- An agarose gel is cast in this tray, run in it under buffer, then photographed in it on a UV table.
- Bed: 100 mm wide, 100 mm long, open at both ends. Push-on dams grip the last 5 mm of floor and walls, inside and out.
- Datum: tray underside, which rests on a platform 84 mm long.
- Tank walls: 106.9 mm apart at the datum, 108 mm at the rim, 31 mm up. The rim is 114 mm across outside.
- Each long rim has a pip at mid-length, 2.8 mm wide and 3.5 mm high, to stop the tray sliding. Notches beside it admit fingers.
- Lid: underside 35.5 mm up, skirt 119 mm apart inside.
- Combs hang on bars 3 mm thick, 14.5 mm high and 106 mm long, whose lower edge must sit 19 mm up. Three are used at once, in a choice of places.
- Hot agarose; washing at 60 °C. 5,000 a year.

UV has to pass through the floor, so the tray is acrylic without UV absorber, injection moulded with a smooth bed.

Floor and walls are 3 mm, an even U for the dams to grip. The walls lean out 1° for the mould, which takes the outside from 106 mm at the bottom to 107.2 mm at the top, inside the tank's 108 mm.

The tray is 35 mm high, so its lips clear the rim by 1.8 mm and buffer does not wick across. They reach 117 mm across, 1.5 mm past the rim on each side, which is what the fingers lift.

Five pairs of slots, 19.5 mm apart, give the choice of comb places. Each is 3.2 mm wide at its floor, 16 mm deep, and flared at the top to find the bar. The middle pair also takes the rim's pips, so no extra key is needed.

With both dams on, 90 mm of the bed's length is left for gel.

The model, in build123d:

```python
"""Gel tray."""

import math
from build123d import *

WALL, DRAFT, RIB_DRAFT = 3, 1, 0.5
TANK_W = 114
GEL, TRAY_H, TRAY_LIP, LIP_W = 100, 35, 2.2, 117
SLOTS, SLOT_PITCH, SLOT_W, SLOT_H = 5, 19.5, 3.2, 16
FOOTED = (Align.CENTER, Align.MIN)


def lean(height, angle=DRAFT):
    return height * math.tan(math.radians(angle))


def downward(z):
    """A sketch plane at z from which extrusions run down."""
    return Plane((0, 0, z), x_dir=(1, 0, 0), z_dir=(0, 0, -1))


def tray_outside(bottom=0):
    """The tray before its channel is cut: drafted walls, and lips that reach out past the tank's rim."""
    with BuildPart() as body:
        with BuildSketch(downward(TRAY_H)):
            Rectangle(GEL + 2 * lean(TRAY_H), GEL + 2 * WALL + 2 * lean(TRAY_H))
        extrude(amount=TRAY_H - bottom, taper=DRAFT)
        with BuildSketch(downward(TRAY_H)):
            Rectangle(GEL + 2 * lean(TRAY_H), LIP_W)
        extrude(amount=TRAY_LIP, taper=DRAFT)
    return body.part


def trough(width, floor, radius):
    """A drafted U, open upward, from its width at the floor."""
    with BuildSketch() as section:
        with Locations((0, floor + TRAY_H)):
            Trapezoid(width + 2 * lean(TRAY_H), TRAY_H, 90 - DRAFT, rotation=180, align=FOOTED)
        fillet(section.vertices().group_by(Axis.Y)[0], radius)
    return section.sketch


with BuildPart() as tray:
    add(tray_outside())
    with BuildSketch(Plane.YZ):
        add(trough(GEL, WALL, 0.5))
    extrude(amount=GEL, both=True, mode=Mode.SUBTRACT)
    fillet(tray.edges().filter_by(Axis.X).group_by(Axis.Z)[0], 1)
    # Comb slots; the middle one also takes the pip on the tank's rim
    with BuildSketch(Plane.XZ):
        with Locations((0, TRAY_H)), GridLocations(SLOT_PITCH, 0, SLOTS, 1):
            Trapezoid(SLOT_W + 2 * lean(SLOT_H, RIB_DRAFT), SLOT_H, 90 - RIB_DRAFT, rotation=180, align=FOOTED)
            Rectangle(3.6, 3.6, rotation=45)
    extrude(amount=TANK_W, both=True, mode=Mode.SUBTRACT)

result = tray.part
```
